- Keeps hose spray and rain out between a hull's side rim and its screwed-down steel deck.
- Rim: 44 mm wide and painted, 6.76 mm under the deck's top, along which its lengths are measured. From front to rear it falls forward at 11° for 416 mm, is level for 353, and falls rearward at 19° for 262.
- Screws, on the rim's middle line, square to the deck and measured along its top: 50, 210 and 376 ahead of the front bend; 49, 179 and 309 behind it; 70 and 222 behind the rear bend.
- A steel spacer round each screw, 12 across and 2 high, sets the gap between deck and rim.
- A cross strip meets the inner edge over the last 58 mm at each end.
- The deck comes off for repairs and goes back on the same seal.
- 200 a year.

The gap is fixed at 2 mm by the spacers, so the seal's free thickness decides how hard it is pressed. I choose 3 mm: a third is squeezed out, which takes up small waves in folded plate. The longest run between screws is 166 mm.

Closed-cell foam soaks up no water and is soft enough for the deck to close down onto the spacers. It bends round 11° and 19° by itself, so the strip is cut flat and laid along the rim in one piece, with no joint at the bends. Round the bends the rim is 1.3 and 2.3 mm shorter than the deck's top, which is more than the 0.5 mm of play round a spacer. So the flat strip is 1027.4 mm long, with its holes at 40, 206, 366, 463.7, 593.7, 723.7, 835.4 and 987.4 from the front end. Glued to the rim, it stays there when the deck is lifted. I glue its inner edge to the cross strips too, over the 58 mm where each one butts against it: with glue on the rim alone, water would creep into the hull along those seams. The glue must stay flexible, as the deck squeezes these joints with the foam.

It covers the rim's full 44 mm. Holes of 13 clear the 12 mm spacers and leave 15.5 mm of foam on each side of them.

The model, in OpenSCAD:

```openscad
// Side gasket, bent as it lies on the rim before the deck squeezes it.
//
// The front is -x. x = 0 lies 134 behind the front bend, y = 0 on the line of the screws, and z = 0 lies 465 below the deck's level top.

$fn = 96;

PLATE = 4.76;
PLATE_6 = 6.35;
PLATE_BEND = 8;
// closed-cell foam, squeezed and as cut; a spacer in each hole stops the screw
GASKET = 2;
GASKET_FREE = 3;
GASKET_HOLE = 13;
DECK_Z = 465;
DECK_FRONT = -134;
DECK_REAR = 219;
FRONT_SLOPE = 11;
REAR_SLOPE = 19;
// along the slopes to the deck's ends
NOSE_RUN = 416;
TAIL_RUN = 262;
RIM_DOWN = PLATE + GASKET + PLATE_6;  // from the deck's top to the rim's underside
SIDE_RIM = 44;
END_RIM = 58;  // over this length at each end, the inner edge is glued to a cross strip
END_ROW = END_RIM - 18;
// along x from the front bend, the middle's origin and the rear bend
FRONT_SCREWS = [END_ROW - NOSE_RUN, -210, -50];
MID_SCREWS = [-85, 45, 175];
REAR_SCREWS = [70, TAIL_RUN - END_ROW];

BEND_DOWN = RIM_DOWN + PLATE_BEND;  // from the deck's top to the bends' centres
BEND_STEPS = 8;

down = PLATE + GASKET - GASKET_FREE;
thickness = GASKET_FREE;
hole = GASKET_HOLE;

function polar(radius, angle, about = [0, 0]) =
    about + radius * [cos(angle), sin(angle)];

function arc(radius, from, to, about) =
    [for (i = [0:BEND_STEPS]) polar(radius, from + (to - from) * i / BEND_STEPS, about)];

function reversed(points) = [for (i = [len(points) - 1:-1:0]) points[i]];

// The deck's line from nose to tail, moved down square to each stretch.
function deck_line(down = 0) =
    let (
        front = [DECK_FRONT, DECK_Z],
        rear = [DECK_REAR, DECK_Z],
        front_centre = front + BEND_DOWN * [tan(FRONT_SLOPE / 2), -1],
        rear_centre = rear + BEND_DOWN * [-tan(REAR_SLOPE / 2), -1],
        radius = BEND_DOWN - down
    )
    concat(
        [polar(down, FRONT_SLOPE - 90, polar(NOSE_RUN, 180 + FRONT_SLOPE, front))],
        arc(radius, 90 + FRONT_SLOPE, 90, front_centre),
        arc(radius, 90, 90 - REAR_SLOPE, rear_centre),
        [polar(down, -REAR_SLOPE - 90, polar(TAIL_RUN, -REAR_SLOPE, rear))]
    );

// Deck, gasket and rim bend about the same centres.
module deck_layer(down, thickness) {
    polygon(concat(deck_line(down), reversed(deck_line(down + thickness))));
}

module front_deck() {
    translate([DECK_FRONT, 0, DECK_Z]) rotate([0, -FRONT_SLOPE, 0]) children();
}

module mid_deck() {
    translate([0, 0, DECK_Z]) children();
}

module rear_deck() {
    translate([DECK_REAR, 0, DECK_Z]) rotate([0, REAR_SLOPE, 0]) children();
}

// Plain holes: down from each place along x.
module holes(places, diameter, depth) {
    for (x = places)
        translate([x, 0, -depth]) cylinder(d = diameter, h = depth);
}

difference() {
    rotate([90, 0, 0])
        linear_extrude(SIDE_RIM, center = true)
            deck_layer(down, thickness);
    front_deck() holes(FRONT_SCREWS, hole, 2 * RIM_DOWN);
    mid_deck() holes(MID_SCREWS, hole, 2 * RIM_DOWN);
    rear_deck() holes(REAR_SCREWS, hole, 2 * RIM_DOWN);
}
```
